This is the outer cover for one side of a paint robot's turret. It hides a belt drive, keeps fingers out and sheds overspray. The booth is Zone 1, group IIB, where an insulating surface may not exceed 100 cm².

Datum: waist axis, mid-plane, ground. The turret's side face is 190 from the mid-plane. It runs from x = -312 to 289 and from z = 225 up to 561 at the rear and 571 at the front, and rises between them to a round top of radius 205 about x = 0, z = 630. Three earthed steel standoffs with M8 threads end at 240 (x = 0, z = 805), 280 (x = -274, z = 352) and 230 (x = 250, z = 352). A round gearhead, centred at x = 0, z = 630, reaches 218 at radius 163 and 250 at radius 140. The belt runs from there down to a motor at z = 366, and the pulley's screw ends at 351. The motor's housing is 172 square and reaches 297, its screw heads 307.

Stay within 425 of the mid-plane. Below z = 225 a gear housing of radius 224 is in the way, and fixed stops 168 high pass underneath as the turret turns. 300 a year, and the other side needs its mirror image.

It is a large, light shell in modest numbers, so I vacuum-form it: one cheap tool a side, where an injection mould this size would never pay back at 300 a year. The sheet is conductive polycarbonate, because the surface is far above 100 cm². The paint is thin and outside only, and the screw seats stay bare, so the standoffs earth it.

Forming wants draft and round edges. A crowned skirt, a dome over the gearhead and a raised guard over the belt each taper and blend into the next by 16 to 20 mm. The wall is 2.8 mm on average: forming stretches the sheet to about 1.8 times its flat area, so it starts at 5 mm, and the deep corners come out thinner than drawn. The guard's outer face stands at 384, which leaves 30 mm inside over the pulley's screw.

Three tapered wells reach down to the standoffs, with 10 mm holes in their floors. The bottom is trimmed to radius 233 round the gear housing, and the lowest edge passes about 10 mm above the fixed stops.

CAD program (build123d, mm):

```python
"""Near cover."""

from functools import cache
from build123d import *

SHOULDER_Z = 630
TURRET_Z = 225
SIDE = 190
COVER_WALL, WELL_FLOOR, COVER_DRAFT, DOME_BLEND, GUARD_BLEND = 2.8, 3.1, 3, 20, 16
COVER_BASE = 100  # the cover's bodies are sketched on this plane, inside the turret
SKIRT_REAR, SKIRT_FRONT, SKIRT_BOTTOM, SKIRT_CORNER, SKIRT_TOP = -320, 300, 200, 586, 616
CROWN_X, CROWN_Y, CROWN_R = -62, 338, 800
DOME_R, DOME_Y, DOME_EDGE = 220, 296, 95
GUARD_HALF, GUARD_Y, GUARD_CORNER, GUARD_BOTTOM = 132, 384, 205, 172  # raised centre over the belt
COVER_CUT_R = 233  # clears the gear bell
PILLARS = {"Top": (0, 805, 50), "Rear": (-274, 352, 90), "Front": (250, 352, 40)}  # x, z, length
NEAR = (0, -1, 0)
FAR = (0, 1, 0)
HERE = Location()
SIDES = [Rot(90, 0, 0), Rot(-90, 0, 0)]  # z outward, on the near and on the far side
SHOULDER = Pos(0, 0, SHOULDER_Z)
GEARHEADS = [SHOULDER * side for side in SIDES]


def facing(way, *points):
    return [Plane(point, z_dir=way).location for point in points]


PILLAR_HOLES = {name: facing(NEAR, (x, -SIDE, z)) + facing(FAR, (x, SIDE, z)) for name, (x, z, _) in PILLARS.items()}


def outline(points, plane=Plane.XY):
    """A closed sketch through (x, y) or (x, y, corner radius)."""
    with BuildSketch(plane) as sketch:
        Polygon(*[point[:2] for point in points], align=None)
        for x, y, *radius in points:
            if radius:
                fillet(sketch.vertices().sort_by_distance((x, y, 0))[0], radius[0])
    return sketch.sketch


def spun(points, frame=HERE):
    """A solid of revolution about the frame's z."""
    return frame * Solid.revolve(outline(points, Plane.XZ).face(), 360, Axis.Z)


def rod(radius, low, high, frame=HERE):
    return frame * Pos(0, 0, low) * Solid.make_cylinder(radius, high - low)


@cache
def cover_body(wall):
    """The near side cover as a solid: crowned skirt, dome and belt guard, blended. With a wall, the room inside."""
    base, start = Plane.XZ.offset(COVER_BASE), Plane.XZ.offset(SIDE - 20)
    rear, front, low = SKIRT_REAR + wall, SKIRT_FRONT - wall, SKIRT_BOTTOM + wall
    with BuildPart() as skirt:
        extrude(outline([(rear, low, 50 - wall), (front, low, 50 - wall), (front, SKIRT_CORNER - wall, 50 - wall), (200, SKIRT_TOP - wall, 80 - wall),
                         (-200, SKIRT_TOP - wall, 80 - wall), (rear, SKIRT_CORNER - wall, 50 - wall)], base), 260, taper=COVER_DRAFT)
        with Locations((CROWN_X, CROWN_R - CROWN_Y, 450)):
            Cylinder(CROWN_R - wall, 600, mode=Mode.INTERSECT)
        fillet(skirt.faces().sort_by(Axis.Y)[0].edges(), 30 - wall)
    dome = spun([(0, COVER_BASE), (DOME_R - wall, COVER_BASE), (DOME_R - 12 - wall, DOME_Y - wall, DOME_EDGE - wall), (0, DOME_Y - wall)], GEARHEADS[0] * Rot(0, 0, -90))
    half = GUARD_HALF - wall
    with BuildPart() as guard:
        with BuildSketch(base) as shield:
            with BuildLine():
                Line((half, SHOULDER_Z), (half, GUARD_CORNER + wall))
                ThreePointArc((half, GUARD_CORNER + wall), (0, GUARD_BOTTOM + wall), (-half, GUARD_CORNER + wall))
                Line((-half, GUARD_CORNER + wall), (-half, SHOULDER_Z))
                ThreePointArc((-half, SHOULDER_Z), (0, SHOULDER_Z + half), (half, SHOULDER_Z))
            make_face()
            fillet(shield.vertices().group_by(Axis.Y)[0], 45 - wall)
        extrude(amount=GUARD_Y - COVER_BASE - wall, taper=COVER_DRAFT)
        fillet(guard.faces().sort_by(Axis.Y)[0].edges(), 16 - wall)
    body = skirt.part.solid().split(start, Keep.TOP)
    for bulge, blend in ((dome, DOME_BLEND), (guard.part.solid(), GUARD_BLEND)):
        bulge = bulge.split(start, Keep.TOP)
        both = body + bulge
        body = both.fillet(blend + wall, [edge for edge in new_edges(body, bulge, combined=both) if edge.center().Y < 19 - SIDE])
    pockets = [spun([(0, 0), (14 + wall, 0, 3 + wall), (28 + wall, 100), (0, 100)], PILLAR_HOLES[name][0] * Pos(0, 0, length + (0 if wall else WELL_FLOOR))) for name, (_, _, length) in PILLARS.items()]
    sunken = body.cut(*pockets)
    return sunken.fillet(6 - wall, new_edges(body, *pockets, combined=sunken))


@cache
def make_near_cover():
    with BuildPart() as cover:
        add(cover_body(0))
        split(bisect_by=Plane.XZ.offset(SIDE + 0.5), keep=Keep.TOP)
        add(cover_body(COVER_WALL), mode=Mode.SUBTRACT)
        add(rod(COVER_CUT_R, GUARD_BOTTOM - 10, TURRET_Z + 10), mode=Mode.SUBTRACT)
        add([rod(5, length - 1, length + COVER_WALL + 1, PILLAR_HOLES[name][0]) for name, (_, _, length) in PILLARS.items()], mode=Mode.SUBTRACT)
    return cover.part


result = make_near_cover()
```
